One block must serve both ends of a hand-wound slide, at every stroke; we need 400 a year. Datum: the screw axis in the outer face, with the base 27 mm below.

- Two 29.98 mm guide tubes at ±34.5 mm, level with the axis: gripped firmly, yet removable.
- Bearing 10 x 30 x 9, from 23 to 32 mm in, pushed inward with up to 4.7 kN. The 14 mm screw runs on through.
- A 29.97 mm cover fills the bore outside it. Its 90° groove lies 11.8 mm in.
- A 5 mm punch from above must reach the screw 38 mm in.
- Bought caps close openings on top. Their ribbed stems, 3 mm long and 6.9 mm across when free, grip in 6.5 mm holes.
- Customers' M6 screws: down through the block at ±57 mm, 25 mm in; into the outer face on 92 x 35 and 40 x 30 mm; into the base at ±21 mm, also 25 mm in.
- Long units also take M5x50 screws from inside, on 92 x 35 mm.

Firm but removable tubes call for a clamp, so 1.6 mm slits run from each side into 30 mm bores. Two M6 screws cross each slit, and hexagon pockets keep their nuts from turning. A length of 50 mm puts the mounting holes midway between them.

At 400 a year the block is milled from 6061-T6 bar and powder coated before the bores are cut. The bearing shares the 30 mm bore size and stops on a shoulder 32 mm in; a 25 mm relief keeps the shoulder off its inner ring. Only 4.5 mm of metal parts this bore from the tubes', and clamping bends it. So the seat is bored last, with the block clamped on two arbors.

An M6 cone-point screw comes down 12 mm in, 0.2 mm inward of the cover's groove, and wedges the cover home. The M5 recesses leave only 0.9 mm to the tube bores, and less at the bores' chamfered mouths.

The part in CadQuery (millimetres):

```python
"""End block. Origin on the screw's axis in the outer face; the base is below."""

import cadquery as cq
from math import cos, radians, tan

WIDTH = 130
AXIS_HEIGHT = 27  # from a block's mounting face to its bores
TUBE_PITCH = 69
BREAK = 0.5  # chamfer on machined edges and lead-ins
SMALL_BREAK = 0.3  # lead-in where there is little room
DRILL_POINT = 118
M6 = 6
M6_CORE = 5.1
M6_CLEAR = 6.5
M6_MOUTH = 6.4
BOLT_SPAN = 114  # across the block, between the screws beside the tubes
BLOCK_L, BLOCK_H, BLOCK_R = 50, 52, 1
CROWN = BLOCK_H - AXIS_HEIGHT  # from the bores to the coated face
SLIT = 1.6
POCKET_AF, POCKET_PITCH = 10.5, 18
JAW = 15.5  # from the slit's middle to the floor of a pocket
POCKET_R = 1.75  # round corners of the hexagon pockets
OUTER_PATTERN, INNER_PATTERN = (92, 35), (40, 30)  # M6 threads in the outer face
FACE_THREAD, FACE_DRILL = 12, 16  # depths
SCREW_PASSAGE = 16
BORE = 30  # H7, for the tubes and the 7200 bearing
CAP_PITCH = 26
CAP_BORE, CAP_BORE_DEPTH = 6.5, 3.2
HOLDING_HOLE = M6_CORE  # under the inner cap and across the screw's collar: a 5 mm punch holds the screw while its locknuts are turned
NOTCH_L, NOTCH_W, NOTCH_DEPTH, NOTCH_R = 7.8, 6.4, 5.5, 3
M5_CLEAR, M5_RECESS, M5_RECESS_DEPTH = 5.5, 10, 6
BASE_PITCH, BASE_THREAD, BASE_DRILL = 42, 10, 13  # M6 threads in the base
BEARING_W = 9
BEARING_X = 23
ABUTMENT_D, ABUTMENT_RELIEF = 25, 1  # shoulder and cover touch the outer ring only
COVER_SCREW_X, HOLDING_X = (BLOCK_L - CAP_PITCH) / 2, (BLOCK_L + CAP_PITCH) / 2
SHOULDER_X = BEARING_X + BEARING_W


def corners(along, across):
    return [(i * along / 2, j * across / 2) for i, j in ((-1, -1), (1, -1), (1, 1), (-1, 1))]


TUBE_Y = (-TUBE_PITCH / 2, TUBE_PITCH / 2)
TUBE_SPOTS = [(y, 0) for y in TUBE_Y]
CLAMP_SPOTS = [(BLOCK_L / 2 + x, y) for x, y in corners(2 * POCKET_PITCH, BOLT_SPAN)]
MIDDLE_SPOTS = [(BLOCK_L / 2, side * BOLT_SPAN / 2) for side in (-1, 1)]
BASE_SPOTS = [(BLOCK_L / 2, side * BASE_PITCH / 2) for side in (-1, 1)]
OUTER_SPOTS, INNER_SPOTS = corners(*OUTER_PATTERN), corners(*INNER_PATTERN)

FRONT = cq.Workplane("YZ")  # the tapped face, seen into the block
BACK = cq.Workplane("YZ", origin=(BLOCK_L, 0, 0))
BASE = cq.Workplane("XY", origin=(0, 0, -AXIS_HEIGHT))
TOP = cq.Workplane("XY", origin=(0, 0, CROWN))


def turned(outline):
    """A solid of revolution about z, from its (diameter, z) corners."""
    return (
        cq.Workplane("XZ")
        .polyline([(d / 2, z) for d, z in outline])
        .close()
        .revolve(360, (0, 0), (0, 1))
        .val()
    )


def blind_thread(thread, drilled, d=M6, core=M6_CORE, mouth=M6_MOUTH):
    """The room of a countersunk, blind thread above z = 0."""
    point = core / 2 / tan(radians(DRILL_POINT / 2))
    return turned([(0, 0), (mouth, 0), (d, (mouth - d) / 2), (d, thread), (core, thread),
                   (core, drilled), (0, drilled + point)])


def through_bore(*steps):
    """The room of a bore above z = 0, chamfered at both mouths; each step is (diameter, depth to its end)."""
    (first, _), (last, length) = steps[0], steps[-1]
    shoulders = [(d, depth) for (wide, depth), (narrow, _) in zip(steps, steps[1:]) for d in (wide, narrow)]
    return turned([(0, 0), (first + 2 * BREAK, 0), (first, BREAK), *shoulders,
                   (last, length - BREAK), (last + 2 * BREAK, length), (0, length)])


def placed(tool, face, spots):
    """Copies of a tool at spots on a face, with the tool's z along the face's normal."""
    return face.pushPoints(spots).eachpoint(lambda loc: tool.moved(loc), True)


def hexagon_pockets(spots, side):
    return (
        cq.Workplane("XY", origin=(0, 0, side * JAW))
        .pushPoints(spots)
        .polygon(6, POCKET_AF / cos(radians(30)))
        .extrude(side * (AXIS_HEIGHT - JAW))
        .edges("|Z")
        .fillet(POCKET_R)
    )


def slits():
    """The saw cuts from both sides of a block into its tube bores."""
    return (
        cq.Workplane("XY")
        .pushPoints([(BLOCK_L / 2, side * (WIDTH + TUBE_PITCH) / 4) for side in (-1, 1)])
        .box(BLOCK_L, (WIDTH - TUBE_PITCH) / 2, SLIT)
    )


def notch():
    """The round-bottomed cut in the top edge of an end block's outer face."""
    return (
        cq.Workplane("XY", origin=(0, 0, CROWN))
        .box(2 * NOTCH_L, NOTCH_W, 2 * NOTCH_DEPTH)
        .edges()
        .fillet(NOTCH_R)
    )


block = (
    cq.Workplane("XY", origin=(BLOCK_L / 2, 0, -AXIS_HEIGHT))
    .box(BLOCK_L, WIDTH, BLOCK_H, centered=(True, True, False))
    .edges("not(<X or <Z)")
    .fillet(BLOCK_R)
    .faces("<Z")
    .edges("not <X")
    .chamfer(BREAK)
    .faces("<X")
    .edges()
    .chamfer(BREAK)
)

# Bores for the tubes, and the bearing's seat with its shoulder
seat = through_bore((BORE, SHOULDER_X), (ABUTMENT_D, SHOULDER_X + ABUTMENT_RELIEF), (SCREW_PASSAGE, BLOCK_L))
block = (
    block
    .cut(placed(through_bore((BORE, BLOCK_L)), FRONT, TUBE_SPOTS))
    .cut(placed(seat, FRONT, [(0, 0)]))
)

# Clamp screws and, between them, the holes for flat mounting
for side in (-1, 1):
    block = block.cut(hexagon_pockets(CLAMP_SPOTS + MIDDLE_SPOTS, side))
pocket_mouths = block.faces("<Z").val().innerWires()
block = block.newObject(pocket_mouths).edges().chamfer(SMALL_BREAK)
block = block.copyWorkplane(TOP).pushPoints(CLAMP_SPOTS + MIDDLE_SPOTS).hole(M6_CLEAR)

# Under the caps, the cover screw's thread and the holding hole; the notch ends under the first cap
for x, hole in ((COVER_SCREW_X, M6), (HOLDING_X, HOLDING_HOLE)):
    block = (
        block.copyWorkplane(TOP)
        .pushPoints([(x, 0)])
        .cboreHole(hole, CAP_BORE, CAP_BORE_DEPTH, CROWN)
    )
block = block.cut(notch())

# Threads in the end face and the base
block = (
    block
    .cut(placed(blind_thread(FACE_THREAD, FACE_DRILL), FRONT, OUTER_SPOTS + INNER_SPOTS))
    .copyWorkplane(BACK)
    .pushPoints(OUTER_SPOTS)
    .cboreHole(M5_CLEAR, M5_RECESS, M5_RECESS_DEPTH, BLOCK_L - FACE_DRILL)
    .cut(placed(blind_thread(BASE_THREAD, BASE_DRILL), BASE, BASE_SPOTS))
    .cut(slits())
)

result = block
```
